This piece joins an upholstered pelvic pad to the steel sleeve that slides on a seat arm. Folded down, the pad is a seat for a 100 kg patient.

Datum is the axis of the sleeve's clamping knob. The sleeve is 35 mm square tube, reaching 55 mm above and below the axis. The knob's 8 mm stud ends flush with the sleeve's front face, where this piece sits.

The pad has a 9 mm plywood board from 159 mm below the axis to 164 mm above, 174 mm wide at the bottom and 230 mm at the top. Its M6 threads are 45 mm either side of the middle, at 93 mm above and 109 mm below the axis. The pad must come off for re-covering.

Indoor use, 200 a year.

The plywood board is already the stiff member. Over its width it is about six times as stiff as 2 mm steel plate, so this piece needs only to spread the sleeve's hold to four screws.

I cut it from 2 mm S235 by laser. Under 1,000 N spread over the board, the part beyond the sleeve's end bends it with about 19 N m. The plate's share is near 3 N m, or 35 MPa on 79 mm³.

It measures 118 × 245 mm, centred on the screws, which leaves at least 14 mm from screw to edge and hides it behind the board. The 10 mm corners spare hands and upholstery. Four 6.6 mm holes take M6 screws from behind, so the pad comes off without touching the weld to the sleeve. A 10.5 mm hole on the axis clears the knob's tip if it stands proud.

CAD program (build123d, mm):

```python
"""Pad plate."""

from build123d import *

CLEAR = {3: 3.4, 4: 4.5, 5: 5.5, 6: 6.6, 8: 9, 10: 10.5, 12: 13}
PAD_PLATE, PAD_SHEET, PAD_PLATE_Z = (118, 245), 2, -8
PAD_SCREWS = [(s * 45, PAD_PLATE_Z + t * 101) for s in (-1, 1) for t in (-1, 1)]
CUT = Mode.SUBTRACT


def punch(points, d):
    with Locations(*points):
        Circle(d / 2, mode=CUT)


with BuildPart() as piece:
    with BuildSketch():
        with Locations((0, PAD_PLATE_Z)):
            RectangleRounded(*PAD_PLATE, 10)
        punch(PAD_SCREWS, CLEAR[6])
        punch([(0, 0)], CLEAR[10])  # clears the knob's tip
    extrude(amount=PAD_SHEET)

result = piece.part
```
